This is the front wall of a bulldozer's carrying space: it swings on a cross axis, shuts against the cutting edge, and keeps 4.5 t of wet sand from washing out under water. All positions are from that axis, with angles forward from straight down. The cutting edge's tip is at 1039 mm and 13.6°, and its face slopes up and back at 55°. A square beam carries the piece at the top; its lower face lies at 65° from 785 to 985 mm, with 25 mm corner radii. Cheeks close the ends, with inner faces 3600 mm apart. Ribs every 600 mm and a flat bar along the lower edge will be welded inside, and take the force of closing on a stone. Three a year.

The wall must swing through packed sand, so it is an arc about its own axis: it then moves edgewise and does not push the load. One radius also means that a flat plate can simply be rolled.

The outer radius is 960 mm. That meets the beam where its flat ends, 25 mm inside the outer face, and leaves a ledge for the weld. The arc runs from 65° at the beam to 13° at the lip. Shut, the lip stands 19 mm off the cutting edge's face, which leaves room for the weldments' tolerances, though some fine sand may leak.

It is 3600 mm long and 12 mm thick, in S355. The load spreads to about 44 kN / 3.1 m² = 14 kPa. Between ribs 580 mm apart that gives 0.5 × 0.014 × 580² / 12² = 16 MPa; the rest is reserve for stones and wear.

CAD program (OpenSCAD, mm):

```openscad
// Apron shell. The swing axis runs along x through APRON_PIVOT (y, z), not through the origin; forward is -y and up is +z.

$fn = 720;

APRON_PIVOT = [-4620, 1210];
APRON_R = 960;
APRON_T = 12;
APRON_HALF = 1800;
LIP_ANGLE = 13;
BEAM_ANGLE = 65;

// Points of an arc about a centre, from one angle to another.
function arc(centre, r, start, end) =
    let (steps = ceil($fn * abs(end - start) / 360))
    [for (i = [0:steps])
        let (a = start + (end - start) * i / steps)
        centre + r * [cos(a), sin(a)]];

// Places a side view: y across, z up.
module side(x = 0) {
    translate([x, 0, 0]) rotate([90, 0, 90]) children();
}

module plate(t) {
    linear_extrude(height = t, center = true) children();
}

module section() {
    polygon(concat(
        arc(APRON_PIVOT, APRON_R, 270 - BEAM_ANGLE, 270 - LIP_ANGLE),
        arc(APRON_PIVOT, APRON_R - APRON_T, 270 - LIP_ANGLE, 270 - BEAM_ANGLE)
    ));
}

module shell() {
    side() plate(2 * APRON_HALF) section();
}

shell();
```
